The foot of the bucket elevator has a hatch through which fitters splice the belt and take out the lower pulley. It needs a cover, 20 a year.

The hatch is 600 mm square with 20 mm corners, in an upright wall of 5 mm plate. From its centre, M8 threads lie 320 mm to the left and right, at heights of -270, 0 and +270 mm. The wall itself ends 435 mm to either side.

Behind the hatch, buckets run at 1.3 m/s, so the cover is also a guard and must not open without a tool. Loose shot and dust have to stay inside; the joint will be bedded in sealant. The hatch is opened only for service, and one fitter should be able to lift the cover away.

This cover is opened seldom and must need a tool, so it gets bolts and neither hinge nor latch. It is a flat square of 5 mm S235, laser-cut and painted.

At 680 mm square it laps the hatch by 40 mm all round. The threads lie 20 mm outside the opening, so each bolt sits in the middle of that lap, with sealant on both sides of it.

Six 9 mm holes take the M8 bolts, three down each side. The 1 mm of play lets all six start by hand while the cover is held up.

It weighs 0.68 × 0.68 × 39 kg/m² = 18 kg, which one fitter can lift.

The model, in build123d:

```python
"""Boot cover. z counts from the shop floor, 600 below the hatch's centre; x = 0 is the hatch's middle, and the cover lies on the wall's outer face, y = 0, toward -y."""

from math import atan2, cos, degrees, dist, radians, sin, tan
from build123d import *

CLEAR = {6: 6.6, 8: 9, 10: 11, 12: 13.5, 16: 17.5, 20: 22}  # ISO 273 clearance holes
TRUNK_T = 5
BOOT_HATCH_Z = 600
BOOT_HATCH_HALF = 300
BOOT_COVER_BOLTS = [(s * (BOOT_HATCH_HALF + 20), BOOT_HATCH_Z + z) for s in (-1, 1) for z in (-270, 0, 270)]
CUT = Mode.SUBTRACT
WAYS = {"X": (1, 0, 0), "Y": (0, 1, 0), "Z": (0, 0, 1)}


def across(axis, at):
    """The sketch plane square to an axis; its coordinates are (y, z), (x, z) or (x, y)."""
    return {"X": Plane.YZ.offset(at), "Y": Plane.XZ.offset(-at), "Z": Plane.XY.offset(at)}[axis]


def radial(r, angle, about=(0, 0)):
    return about[0] + r * cos(radians(angle)), about[1] + r * sin(radians(angle))


def heading(a, b):
    return degrees(atan2(b[1] - a[1], b[0] - a[0]))


def rectangle(u0, u1, v0, v1, r=0):
    return [(u0, v0, r), (u1, v0, r), (u1, v1, r), (u0, v1, r)]


def outline(plane, corners):
    """A sketch through corners (u, v) or (u, v, radius)."""
    ends = []
    for before, p, after in zip([corners[-1], *corners], corners, [*corners[1:], corners[0]]):
        r = p[2] if len(p) > 2 else 0
        turn = (heading(p, after) - heading(before, p) + 180) % 360 - 180
        reach, rise = r * tan(radians(abs(turn) / 2)), r / cos(radians(turn / 2)) - r
        inward = heading(before, p) + turn / 2 + (90 if turn > 0 else -90)
        ends.append((radial(reach, heading(p, before), p), radial(rise, inward, p), radial(reach, heading(p, after), p)))
    with BuildSketch(plane) as sketch:
        with BuildLine():
            for (a, middle, b), following in zip(ends, [*ends[1:], ends[0]]):
                if dist(a, b) > 1e-6:
                    ThreePointArc(a, middle, b)
                if dist(b, following[0]) > 1e-6:
                    Line(b, following[0])
        make_face()
    return sketch.sketch


def prism(axis, corners, a, b, mode=Mode.ADD):
    extrude(outline(across(axis, a), corners), amount=b - a, dir=WAYS[axis], mode=mode)


def rounds(axis, centres, d, a, b, bore=0, mode=Mode.ADD):
    with BuildSketch(across(axis, a)) as sketch:
        with Locations(*centres):
            Circle(d / 2)
            if bore:
                Circle(bore / 2, mode=CUT)
    extrude(sketch.sketch, amount=b - a, dir=WAYS[axis], mode=mode)


def holes(axis, centres, d, a, b):
    rounds(axis, centres, d, a, b, mode=CUT)


def boot_hatch(lap=0):
    half = BOOT_HATCH_HALF + lap
    return rectangle(-half, half, BOOT_HATCH_Z - half, BOOT_HATCH_Z + half, 20)


with BuildPart() as part:
    prism("Y", boot_hatch(40), -TRUNK_T, 0)
    holes("Y", BOOT_COVER_BOLTS, CLEAR[8], -TRUNK_T, 0)

result = part.part
```
